- A level rail between two posts of a guard rail, on a platform 2.8 m above a shop floor.
- The posts are square steel tube, 31.75 mm wide, with centres 943 mm apart. Datum: midway between them.
- Both ends will be shut by the posts' faces.
- A hand must close round it.
- Load: a level push of 300 N per metre, taken as 283 N at the middle, and 1.75 times that for strength.
- Dust and spatter settle on it, and it is painted.
- 90 a year, three above each other in one bay.

Round S235 tube of 25.4 mm with a 2.5 mm wall fits the hand and is stock. Sawn square to 911.25 mm, it fills the space between the posts' faces and is welded to both.

I check it as if its ends could turn freely, which is worse than the welded state. The moment is 283 × 911 / 4 = 64 N·m, and the section modulus is 939 mm³. That makes 69 MPa, or 120 MPa at the strength load. The middle gives about 2 mm.

Welding shuts the tube, so a 4 mm hole in the middle lets the hot air out. It goes through the lower wall only, where dust can't settle into it.

The part in CadQuery (millimetres):

```python
"""Short handrail."""

import cadquery as cq

POST_W = 31.75
HANDRAIL_D = 25.4
BACK_POSTS_X = (-2228, -1285, 435, 2155)

HANDRAIL_WALL = 2.5
VENT_D = 4
bay = BACK_POSTS_X[1] - BACK_POSTS_X[0]

handrail = (
    cq.Workplane("YZ")
    .circle(HANDRAIL_D / 2)
    .circle(HANDRAIL_D / 2 - HANDRAIL_WALL)
    .extrude((bay - POST_W) / 2, both=True)
)

# vent
vent = cq.Workplane("XY").circle(VENT_D / 2).extrude(-HANDRAIL_D)

result = handrail.cut(vent)
```
